- In an actuator that raises people, a well-greased lead screw can be turned back by the load. This part adds drag to the screw in the lowering direction.
- Load: at a friction of 0.05, 8,000 N turns the screw with about 1.2 N m.
- The motor must still be able to lower, and lifting should cost no more than about 0.4 N m.
- It acts on a greased steel drum, 27 mm in diameter, that turns with the screw. Expected friction is 0.1 to 0.15. Seen from the front, lowering turns the drum anticlockwise.
- Datum: front face of the gear wheel behind the drum. The drum is free for 17 mm from there.
- Fixed point: an upright 4.2 mm screw in the housing, 6.2 mm in front of the datum and 22 mm to the left of the drum's axis, seen from the front. Its boss ends 15.5 mm below that axis, and its 8 mm head clamps the wire on the boss, so that lifting can't push the wire off.
- −26 to +65 °C, inside a closed housing.
- Yearly need: 20,000.

A wire coil round the drum grips harder one way than the other, which is what the brief asks. It is bent from 2 mm spring wire.

- **Grip:** the free coil is wound 25° tighter than it sits on the drum. That gives a moment of E·I·θ/L = 206,000 × 0.785 × 0.436 / 137 = 515 N mm.
- **One and a half coils:** lowering drags 0.52 × (e^(9.4µ) − 1) = 0.8 to 1.6 N m, and lifting 0.3 to 0.4 N m. Three coils wound tighter by the same angle would drag about 4 N m at a friction of 0.15, and the motor would fight that on every descent.
- **Stress:** the grip bends the wire at 515 × 32 / (π × 2³) = 656 MPa, a load for spring steel.
- **Anchor:** a straight 22 mm leg leaves the drum at a tangent and ends in a hook, 4.4 mm inside, for the 4.2 mm screw.

The low estimate does not cover 1.2 N m alone, so holding must be tested with fresh grease.

The part in FreeCAD (millimetres):

```python
"""Brake spring, drawn as it sits on the drum; the free coil is 25.7 mm inside.

Right-hand coils on the greased steel drum, too few to lock: they drag 0.3 to 0.4 Nm in lifting, and 0.8 to 1.6 Nm in lowering.
Z runs forward along the drum's axis from 3 mm in front of the gear wheel's front face, and +X points down.
"""

import FreeCAD as App
import Part
from FreeCAD import Vector

DRUM_D = 27
BRAKE_WIRE = 2
BRAKE_COILS = 1.5
BRAKE_PITCH = 2.5
TANG_L = 22
HOOK_R = 3.2
HOOK_L = 4
BRAKE_R = (DRUM_D + BRAKE_WIRE) / 2

start = Vector(BRAKE_R, HOOK_L - TANG_L, 2 * HOOK_R)
hook_top = Vector(BRAKE_R, -TANG_L, 2 * HOOK_R)
hook_mid = Vector(BRAKE_R, -TANG_L - HOOK_R, HOOK_R)
hook_bottom = Vector(BRAKE_R, -TANG_L, 0)

tang = [
    Part.LineSegment(start, hook_top).toShape(),
    Part.Arc(hook_top, hook_mid, hook_bottom).toShape(),
    Part.LineSegment(hook_bottom, Vector(BRAKE_R, 0, 0)).toShape(),
]
coils = Part.makeHelix(BRAKE_PITCH, BRAKE_COILS * BRAKE_PITCH, BRAKE_R)
path = Part.Wire(tang + coils.Edges)
profile = Part.Wire(Part.Circle(start, Vector(0, 1, 0), BRAKE_WIRE / 2).toShape())
spring = path.makePipeShell([profile], True, False)

result = spring
Part.show(result)
```
